A large-pipe crawler stands on two side frames. Each carries the drive from two upper shafts down to two wheels. Design the frame's outer half. The inner half will follow its outline and screw pattern. Origin: midway between the upper shafts, y up; depths run outward from the seam.

- Upper shafts at (±132, 0) carry pinions 40 mm across and end in bearings 21 mm outside, 9 to 14 mm deep.
- Idler gears, 106 mm across, at (±150.6, -66.5). Their pins' tips, 11.9 mm thick, reach 13.5 mm deep and need backing at peak load.
- Wheel gears, 76 mm across, at (±210, -130). All gears end 9.5 mm deep or less.
- Wheel bearing carriers: 47.95 mm spigot, 80 mm flange seated 16 mm deep, four M4 threads on a 60 mm circle, at 45 degrees. Each passes on up to 1,700 N.
- The inner half has 6 mm dowels at (±85, -100), standing 7 mm proud.
- The pipe floor is at y = -257; keep 50 mm clear.
- Grease inside, 10 m of water outside.
- 240 a year.

The shafts and the floor give the outline: a round crown of 45 mm radius at each upper shaft, two legs 102 mm wide at the foot, and an arch between them. The lowest corner stays about 65 mm above the floor.

At 240 a year I mill it from 6061-T6 plate. The gear rooms are 10.5 mm deep and leave a 5.5 mm outer wall. Over the 108 mm idler room, 1 bar of water stresses that wall to about 12 MPa, and to 70 MPa at most where the pin's hole thins it to 2.3 mm. The carrier's spigot fills a 48 mm bore: 1700 / (48 × 5.5) = 6 MPa.

Each gear room has its own cord groove in the seam. So does a pocket between the legs, milled to a 4 mm wall to save weight.

The idler pin's blind hole is 12 mm, looser than its tip, so the pin doesn't fight the dowels but is still backed up when it bends. One dowel has a round hole and the other a slot pointing at it, since their 170 mm spacing will vary between the halves.

The model, in build123d:

```python
"""Extension housing. z runs outward; the seam, where the brief's depths start, lies at z = 123."""

from functools import cache
from math import acos, atan2, cos, degrees, radians, sin, tan
from build123d import *

WHEELBASE, LEG_DROP, AXLE_PITCH = 420, 130, 132
LEAD_IN = 0.5
END_FLOAT = 0.1
DOWEL_SLOT = (0.03, 1)  # of two dowels, one goes into a round hole and one into a slot that points at it: play across and along
SLOT_DEPTH = 8  # of such a slot where it is blind
PITCH = {1.6: 0.35, 2: 0.4, 2.5: 0.45, 3: 0.5, 4: 0.7, 5: 0.8, 6: 1, 8: 1.25}  # ISO 261 coarse
CLEAR = {1.6: 1.8, 2: 2.4, 2.5: 2.9, 3: 3.4, 4: 4.5, 5: 5.5, 6: 6.6, 8: 9}  # ISO 273 medium
CAP_HEAD = {1.6: 3, 2: 3.8, 2.5: 4.5, 3: 5.5, 4: 7, 5: 8.5, 6: 10, 8: 13}  # ISO 4762
GROOVE = {1.5: (2.1, 1.15), 2: (2.7, 1.55)}  # O-ring cord: groove width and depth, 23% squeeze
BEARINGS = {"6001": (12, 28, 8), "6004": (20, 42, 12), "6801": (12, 21, 5), "6804": (20, 32, 7), "6901": (12, 24, 6)}  # ISO 15
SEAT = {size: outside + 0.01 for size, (_, outside, _) in BEARINGS.items()}  # H7
GEAR_ROOM = 1
SEAL_LAND = 1.5
AXLE_D = 12
EXT_SEAM = 123
EXT_OUT = 139
CROWN_R = 45
LEG_W = 102
LEG_END = 45
LEG_CORNER = 10
ARCH, DIP, ARCH_R, DIP_R = [(140, -139), (55, -115)], (55, -45), (70, 200), 30
LEG_M, LEG_PINION_TEETH, LEG_IDLER_TEETH, LEG_TEETH = 2, 18, 51, 36  # the legs step down 2:1, so the upper shafts carry half the wheels' torque
LEG_PINION = (121.5, 131.5)
LEG_ROOM = (121, 133.5)
LEG_WAIST = 10
CROWN_ROOM = 32
CROWN, HUB = Vector(AXLE_PITCH, 0), Vector(WHEELBASE / 2, -LEG_DROP)
DOWN_LEG = (HUB - CROWN).normalized()
OUT_LEG = Vector(-DOWN_LEG.Y, DOWN_LEG.X)
UPPER_MESH, LOWER_MESH, LEG_L = LEG_M * (LEG_PINION_TEETH + LEG_IDLER_TEETH) / 2, LEG_M * (LEG_IDLER_TEETH + LEG_TEETH) / 2, (HUB - CROWN).length
IDLER_LEAN = acos((UPPER_MESH**2 + LEG_L**2 - LOWER_MESH**2) / (2 * UPPER_MESH * LEG_L))
LEG_IDLER = CROWN + (DOWN_LEG * cos(IDLER_LEAN) - OUT_LEG * sin(IDLER_LEAN)) * UPPER_MESH
LEG_SCREWS = [(222, -81), (184, -14), (142, -130), (84, -32)]  # heads stand on the inner face
TOE_SCREWS = [tuple(HUB + DOWN_LEG * 35 + OUT_LEG * k * 40)[:2] for k in (-1, 1)]  # sunk in the outer face
ARCH_SCREWS = [(40, -108)]  # sunk in the outer face, under the pocket
EXT_DOWEL, EXT_POCKET, EXT_POCKET_Z = (85, -100), (136, 44, 10.5), -75  # the pocket saves weight, and has a seal of its own
HUB_SPIGOT = 48
HUB_PCD = 60
LEG_PIN = (111, 136.5)
X = Vector(1, 0, 0)
Z = Vector(0, 0, 1)


def polar(r, angle):
    return (r * cos(radians(angle)), r * sin(radians(angle)))


def circle_of(pcd, count, first=0, centre=(0, 0)):
    return [tuple(c + p for c, p in zip(centre, polar(pcd / 2, first + 360 * k / count))) for k in range(count)]


def mirrored(points):
    return [(k * u, v) for k in (-1, 1) for u, v, *_ in map(tuple, points)]


def on_z(z, points):
    return [(x, y, z) for x, y in points]


def outline(points, radii=None):
    """A polygon; radii rounds the corners that it lists by number."""
    with BuildSketch() as sketch:
        area = sum(a[0] * b[1] - b[0] * a[1] for a, b in zip(points, [*points[1:], points[0]]))
        Polygon(*(points if area > 0 else points[::-1]), align=None)
        for k, r in (radii or {}).items():
            fillet(sketch.vertices().sort_by_distance((*points[k], 0))[0], r)
    return sketch.sketch


def rounded(w, h, r, centre=(0, 0)):
    with BuildSketch() as sketch:
        with Locations(centre):
            RectangleRounded(w, h, r)
    return sketch.sketch


def cutter(*points):
    """What a tool takes out: (d, depth) pairs from the mouth down."""
    loop = [(0, 0, 0), *[(d / 2, 0, -depth) for d, depth in points]]
    return Solid.revolve(Face(Wire.make_polygon(loop + [(0, 0, loop[-1][2])] * (points[-1][0] > 0))), 360, Axis.Z)


def drilled(d, depth, point=140):
    return cutter((d, 0), (d, depth), (0, depth + d / 2 / tan(radians(point / 2))))


def plain(d, depth):
    return cutter((d, 0), (d, depth))


def tapped(d, engaged, pitch=None, depth=None, point=140):
    """A blind thread for a screw that enters so far, on a core hole that is deeper again."""
    pitch = pitch or PITCH[d]
    thread, core = round(engaged + 1.5 * pitch + 0.1, 1), round(d - pitch, 2)
    depth = depth or round(thread + 1.5 * pitch + 0.15, 1)
    return cutter((d, 0), (d, thread), (core, thread), (core, depth), (0, depth + core / 2 / tan(radians(point / 2))))


def countersunk(d, depth):
    head = 2.24 * d + 0.2
    return cutter((head, 0), (CLEAR[d], (head - CLEAR[d]) / 2), (CLEAR[d], depth))


def counterbored(d, sink, depth):
    head = round(2 * CAP_HEAD[d] + 1.4) / 2
    return cutter((head, 0), (head, sink), (CLEAR[d], sink), (CLEAR[d], depth))


def seat(d, depth, *below):
    """A bore with its lead-in; below: further (d, depth) steps."""
    steps = [(d, depth), *below]
    lower = [p for (_, top), (size, floor) in zip(steps, steps[1:]) for p in ((size, top), (size, floor))]
    return cutter((d + 2 * LEAD_IN, 0), (d, LEAD_IN), (d, depth), *lower)


def facing(way, point):
    return Plane(origin=point, z_dir=way).location


def holes(tool, way, points):
    """Sinks the tool into the face that looks that way, at each point."""
    with Locations(*[facing(way, p) for p in points]):
        add(tool, mode=Mode.SUBTRACT)


def pocket(sketch, plane, depth):
    extrude(plane * sketch, amount=depth, dir=-plane.z_dir, mode=Mode.SUBTRACT)


def slab(sketch, start, end, plane=Plane.XY, mode=Mode.ADD):
    extrude(plane.offset(start) * sketch, amount=end - start, dir=plane.z_dir, mode=mode)


def seal_groove(shape, cord, plane, land=SEAL_LAND):
    """Groove for a cord round an opening; shape(grow) is the opening's outline, grown."""
    width, depth = GROOVE[cord]
    pocket(shape(land + width) - shape(land), plane, depth)


def key_plan(width, length):
    with BuildSketch() as sketch:
        SlotOverall(length, width)
    return sketch.sketch


def dowel_slot(d, pair):
    """Takes the second of a pair of dowels, and points at the first."""
    (across, along), ((x0, y0), (x, y)) = DOWEL_SLOT, pair
    return Pos(x, y) * Rot(0, 0, degrees(atan2(y - y0, x - x0))) * key_plan(d + across, d + along)


def room_for(module, teeth):
    return module * (teeth / 2 + 1) + GEAR_ROOM


def chambers(rooms, waist, grow):
    """Round rooms (centre, radius) for a train of gears, grown."""
    with BuildSketch() as sketch:
        for centre, radius in rooms:
            with Locations(centre):
                Circle(radius + grow)
        cusps = [v for v in sketch.vertices() if sum(abs((Vector(v) - Vector(c)).length - r - grow) < 1e-4 for c, r in rooms) > 1]
        fillet(cusps, waist - grow)
    return sketch.sketch


def leg_chambers(end, grow=0):
    rooms = [(CROWN, CROWN_ROOM), (LEG_IDLER, room_for(LEG_M, LEG_IDLER_TEETH)), (HUB, room_for(LEG_M, LEG_TEETH))]
    return chambers([((end * c.X, c.Y), r) for c, r in rooms], LEG_WAIST, grow)


def extension_pocket(grow=0):
    w, h, r = EXT_POCKET
    return rounded(w + 2 * grow, h + 2 * grow, r + grow, (0, EXT_POCKET_Z))


TOE, HEEL = (HUB + DOWN_LEG * LEG_END + OUT_LEG * k * LEG_W / 2 for k in (1, -1))


def crown_tangent(point, hand):
    line = Vector(point) - CROWN
    return CROWN + Vector(polar(CROWN_R, degrees(atan2(line.Y, line.X) + hand * acos(CROWN_R / line.length))))


def extension_outline():
    half = [tuple(p)[:2] for p in (*ARCH[::-1], HEEL, TOE, crown_tangent(TOE, 1), crown_tangent(DIP, -1), DIP)]
    radii = {0: ARCH_R[1], 1: ARCH_R[0], 2: LEG_CORNER, 3: LEG_CORNER, 6: DIP_R}
    with BuildSketch() as sketch:
        add(outline(half + [(-u, v) for u, v in half[::-1]], radii | {13 - k: r for k, r in radii.items()}))
        with Locations(*mirrored([CROWN])):
            Circle(CROWN_R)
    return sketch.sketch


def hub_screws(centre=(0, 0)):
    return circle_of(HUB_PCD, 4, 45, centre)


INPUT_TIP = LEG_PINION[1] + 0.5 + BEARINGS["6801"][2]


@cache
def make_extension_housing():
    """The outer half, with the gears' room, the input shafts' outer bearings and the hubs' carriers."""
    floor, seam = LEG_ROOM[1], Plane(origin=Z * EXT_SEAM, x_dir=-X, z_dir=-Z)
    with BuildPart() as housing:
        slab(extension_outline(), EXT_SEAM, EXT_OUT)
        chamfer(housing.edges().group_by(Axis.Z)[-1], LEAD_IN)
        for end in (-1, 1):
            pocket(leg_chambers(end), seam, floor - EXT_SEAM)
            seal_groove(lambda grow: leg_chambers(end, grow), 2, seam)
        pocket(extension_pocket(), seam, EXT_OUT - EXT_SEAM - 4)
        seal_groove(extension_pocket, 2, seam)
        holes(plain(HUB_SPIGOT, EXT_OUT - floor), -Z, on_z(floor, mirrored([HUB])))
        holes(seat(AXLE_D, LEG_PIN[1] - floor + 0.2), -Z, on_z(floor, mirrored([LEG_IDLER])))
        holes(seat(SEAT["6801"], INPUT_TIP + END_FLOAT - floor, (17, INPUT_TIP + 0.4 - floor)), -Z, on_z(floor, mirrored([CROWN])))
        holes(countersunk(4, EXT_OUT - floor), -Z, on_z(floor, [p for c in mirrored([HUB]) for p in hub_screws(c)]))
        holes(tapped(5, 9), -Z, on_z(EXT_SEAM, mirrored(LEG_SCREWS)))
        holes(counterbored(5, 8, EXT_OUT - EXT_SEAM), Z, on_z(EXT_OUT, mirrored(TOE_SCREWS + ARCH_SCREWS)))
        holes(drilled(6, 10), -Z, on_z(EXT_SEAM, mirrored([EXT_DOWEL])[:1]))
        slab(dowel_slot(6, mirrored([EXT_DOWEL])), EXT_SEAM, EXT_SEAM + SLOT_DEPTH, mode=Mode.SUBTRACT)
    return housing.part


result = make_extension_housing()
```
